- Centres a motor shaft on a strain wave gear, and keeps the gear's grease out of the motor.
- Datum: its face on the housing's seat; depths run toward the gear.
- Housing: Ø90 H6 bore, with twelve M3 threads on Ø84.
- Gear: its brim lies at depth 3.5, with a Ø70 H7 bore 2.4 deep and the same hole circle. An O-ring 75 × 1 in the brim's face seals on this plate. Its thin cup is Ø49.6 inside, and the wave generator starts at depth 24.5.
- Ball bearing 25 × 37 × 7, from depth 0 to 7, its outer ring pushed toward the gear with 200 N. The shaft's second bearing is centred by the housing, 35.6 mm farther from the gear.
- Shaft seal 25 × 32 × 4, from depth 7.5 to 11.5.
- The cam is rigid: shaft and gear must share an axis within a few hundredths.
- 3,030 rpm at full speed.
- Quantity: 1,500 a year.

Everything here depends on one axis, so the plate is a turned piece. Pilot and bearing seat are cut in one chucking, and the seat is held to 0.02 mm of the pilot. 6061 bar is light and turns well.

The flange is 3.5 mm thick and is clamped between gear and housing by the gear's own screws, through twelve 3.4 mm holes. A pilot, 1.8 mm high, enters the gear's 2.4 mm bore without touching its floor. The rim and pilot have transition fits, because play at either would let the cam run out.

The hub reaches 9 mm into the gear, which saves that length in the joint. At Ø46.2 it clears the cup by 1.7 mm, and it ends 12 mm before the wave generator. A step at depth 7 takes the bearing's 200 N. Beyond it lies the seal's pocket, closed by a 1 mm lip that stops the seal.

The part in build123d (millimetres):

```python
"""Large front plate."""

import math
from dataclasses import dataclass
from build123d import *

CLEAR = {2.5: 2.9, 3: 3.4, 4: 4.5, 6: 6.6}
LEAD_IN = 0.5
PLAY = 0.02  # off the radius of a spigot
BEARING_GRIP = 0.008
LOCATE = 0.015  # on the radius of the pilots that centre the motor shaft in the gear: a transition fit without play
SEAM_GAP = 2.5  # the band's lip works in it
SOCKET_DEPTH = 10
SPIGOT = SEAM_GAP + SOCKET_DEPTH
BAND_STRETCH = 0.012
SPLINE_PROUD = 3.5  # circular spline beyond the housing's face
FLANGE_RELIEF = 1
GEAR_PILOT = 1.8
FRONT_PLATE = 3.5
REAR_PLATE = 7
REAR_FLOOR = 2
SEAL_GAP = 0.5
SEAL_LIP = 1
COIL_ROOM = 1
WAVE_HIGH = 1.4
BRAKE_LENGTH = 12
ENCODER_GAP = 0.5
MOTOR_RING = 3
OUTPUT_HUB = 3.5
READER = 1.5
CARRIER_WEB = 1.5
SHIM = 0.5
TUBE_STEP = 0.25
TUBE_BEARING_WIDE = 4
LOWER_PILLAR = 25
BOARD_ROOM = 17


@dataclass(frozen=True)
class Joint:
    """One size of joint module. Its origin is where the stub's axis (+x) crosses the joint's (z); the cap is up."""
    name: str
    radius: float  # barrel
    nose: float  # origin to the output face
    top: float  # origin to the cap's top
    stub: float  # origin to the stub's mouth
    seam: float  # height of the slanted opening on the axis
    slant: float
    blend: float  # between stub and barrel
    cap_round: float
    screws: int  # on each circle of the output
    pillars: int  # these take the cap's screws
    pillar_r: float
    pillar_start: float
    gear_size: int
    gear_r: float
    gear_length: float
    gear_bolt_r: float
    gear_screw: float
    gear_pilot_r: float  # the H7 bore in the flexspline's brim
    race_r: float
    spline_r: float
    spline_wide: float
    spline_bolt_r: float
    stator_r: float
    stack: float
    overhang: float  # end windings
    rim: float  # bare rim of the stack
    gap_r: float
    rotor_r: float  # bore of the magnet ring
    bearing: int
    journal_r: float
    bearing_r: float
    bearing_wide: float
    seal_r: float
    seal_wide: float
    track_r: float  # of the second seal, on the shaft's nose
    nose_seal_r: float
    wave_bore_r: float
    wave_thick: float
    wave_free: float  # the wave washer's free height
    spline_ring: float  # bores of the gear unit's O-rings
    brim_ring: float
    shaft_bore_r: float
    tube_r: float
    tube_bore_r: float
    tube_bearing: int
    tube_bearing_r: float
    brake_r: float
    brake_bolt_r: float
    board_r: float

    neck_r = property(lambda j: j.radius - 0.5)
    band_r = property(lambda j: j.radius - 1.5)
    band_bore_r = property(lambda j: j.band_r * (1 - BAND_STRETCH))
    socket_r = property(lambda j: j.radius - 5)
    throat_r = property(lambda j: j.radius - 7.5)
    spigot_r = property(lambda j: j.socket_r - PLAY)
    teeth_r = property(lambda j: j.gear_size * 1.27)  # the size is the pitch circle in tenths of an inch
    coil_room_r = property(lambda j: j.stator_r - j.rim / 2)
    nose_r = property(lambda j: j.journal_r - 0.5)
    front_seat_r = property(lambda j: j.bearing_r - BEARING_GRIP)
    shoulder_r = property(lambda j: j.journal_r + 1.4)
    plate_r = property(lambda j: j.gear_r - 0.5)
    rear_bolt_r = property(lambda j: j.gear_r - 5)
    board_hole_r = property(lambda j: j.tube_r + 1)
    tube_seat_r = property(lambda j: j.tube_r + TUBE_STEP)
    flat_r = property(lambda j: j.track_r + 0.1)  # the shaft's flats; the wave generator passes over the seal's track
    carrier_bore_r = property(lambda j: j.brake_bolt_r - 2.5)
    carrier_boss_r = property(lambda j: j.tube_bearing_r + 1.5)
    encoder_r = property(lambda j: j.brake_bolt_r - 5)
    shaft_bearing_size = property(lambda j: (j.journal_r, j.bearing_r, j.bearing_wide))
    tube_bearing_size = property(lambda j: (j.tube_r, j.tube_bearing_r, TUBE_BEARING_WIDE))
    spline_z = property(lambda j: -j.nose - SPLINE_PROUD)
    brim_z = property(lambda j: j.spline_z + j.gear_length)
    seat_z = property(lambda j: j.brim_z + FRONT_PLATE)
    stack_z = property(lambda j: j.seat_z + COIL_ROOM + j.overhang)
    board_z = property(lambda j: j.top - BOARD_ROOM)
    deck_z = property(lambda j: j.board_z - LOWER_PILLAR)  # back of the rear plate
    shelf_z = property(lambda j: j.deck_z - REAR_PLATE)
    rear_bearing_z = property(lambda j: j.deck_z - REAR_FLOOR - WAVE_HIGH - j.bearing_wide)
    carrier_z = property(lambda j: j.deck_z + BRAKE_LENGTH)
    motor_ring_z = property(lambda j: j.carrier_z + SHIM)
    reader_z = property(lambda j: j.motor_ring_z + MOTOR_RING + ENCODER_GAP)
    web_z = property(lambda j: j.reader_z + READER + CARRIER_WEB)  # back of the encoder carrier, and the output's reader
    output_ring_z = property(lambda j: j.web_z + READER)  # its hub stands on the inner ring of the tube's bearing
    tube_bearing_z = property(lambda j: j.output_ring_z - TUBE_BEARING_WIDE)
    tube_end_z = property(lambda j: j.output_ring_z + OUTPUT_HUB)
    nose_seal_z = property(lambda j: j.spline_z - FLANGE_RELIEF - j.seal_wide)
    flange_z = property(lambda j: -j.nose - SPIGOT)
    gear_thread = property(lambda j: j.gear_screw - (j.gear_length - j.spline_wide - 1) - FRONT_PLATE + 1)
    rear_start = property(lambda j: j.pillar_start + 90 / j.pillars)
    opening = property(lambda j: Plane((0, 0, j.seam), x_dir=(cos(j.slant), 0, sin(j.slant)), z_dir=(-sin(j.slant), 0, cos(j.slant))))
    mouth = property(lambda j: Plane((j.stub, 0, 0), x_dir=(0, 0, 1), z_dir=(1, 0, 0)))


LARGE = Joint("Large", radius=48, nose=49.5, top=60, stub=64, seam=31, slant=20, blend=7, cap_round=5, screws=12, pillars=4, pillar_r=41, pillar_start=45,
              gear_size=20, gear_r=45, gear_length=28.5, gear_bolt_r=42, gear_screw=30, gear_pilot_r=35, race_r=36.5, spline_r=35, spline_wide=7.5, spline_bolt_r=31,
              stator_r=35, stack=18, overhang=5, rim=2, gap_r=25.5, rotor_r=20, bearing=6805, journal_r=12.5, bearing_r=18.5, bearing_wide=7,
              seal_r=16, seal_wide=4, track_r=11, nose_seal_r=14, wave_bore_r=15.5, wave_thick=0.7, wave_free=3, spline_ring=54, brim_ring=75,
              shaft_bore_r=9.5, tube_r=8.5, tube_bore_r=7, tube_bearing=6703, tube_bearing_r=11.5, brake_r=31.5, brake_bolt_r=28, board_r=44.2)


def sin(angle):
    return math.sin(math.radians(angle))


def cos(angle):
    return math.cos(math.radians(angle))


def section(*corners):
    """The half section of a round piece through corners (r, z); a third number chamfers that corner."""
    points = []
    for k, corner in enumerate(corners):
        here = Vector(corner[:2])
        if len(corner) == 2:
            points.append(here)
        else:
            points += [here + (Vector(corners[n % len(corners)][:2]) - here).normalized() * corner[2] for n in (k - 1, k + 1)]
    with BuildSketch(Plane.XZ) as sketch:
        with BuildLine():
            Polyline(*points, close=True)
        make_face()
    return sketch.sketch


def front_plate_section(j):
    """The face on the housing's seat is at z = 0. The rim fits the housing and the pilot the flexspline's brim; the hub reaches down into the flexspline with bearing and seal."""
    hub, lip, outer, pilot = j.teeth_r - 2.3, -j.bearing_wide - SEAL_GAP - j.seal_wide, j.gear_r + LOCATE, j.gear_pilot_r + LOCATE
    back, end, pass_r = -FRONT_PLATE - GEAR_PILOT, lip - SEAL_LIP, j.journal_r + 2
    return section((j.front_seat_r, 0, 0.3), (outer, 0, LEAD_IN), (outer, -FRONT_PLATE, 0.3), (pilot, -FRONT_PLATE), (pilot, back, 0.3), (hub, back), (hub, end, LEAD_IN), (pass_r, end), (pass_r, lip),
                   (j.seal_r, lip), (j.seal_r, -j.bearing_wide, 0.3), (j.front_seat_r, -j.bearing_wide))


j = LARGE

with BuildPart() as part:
    revolve(front_plate_section(j), Axis.Z)
    with PolarLocations(j.gear_bolt_r, j.screws):
        Hole(CLEAR[3] / 2, FRONT_PLATE)

result = part.part
```
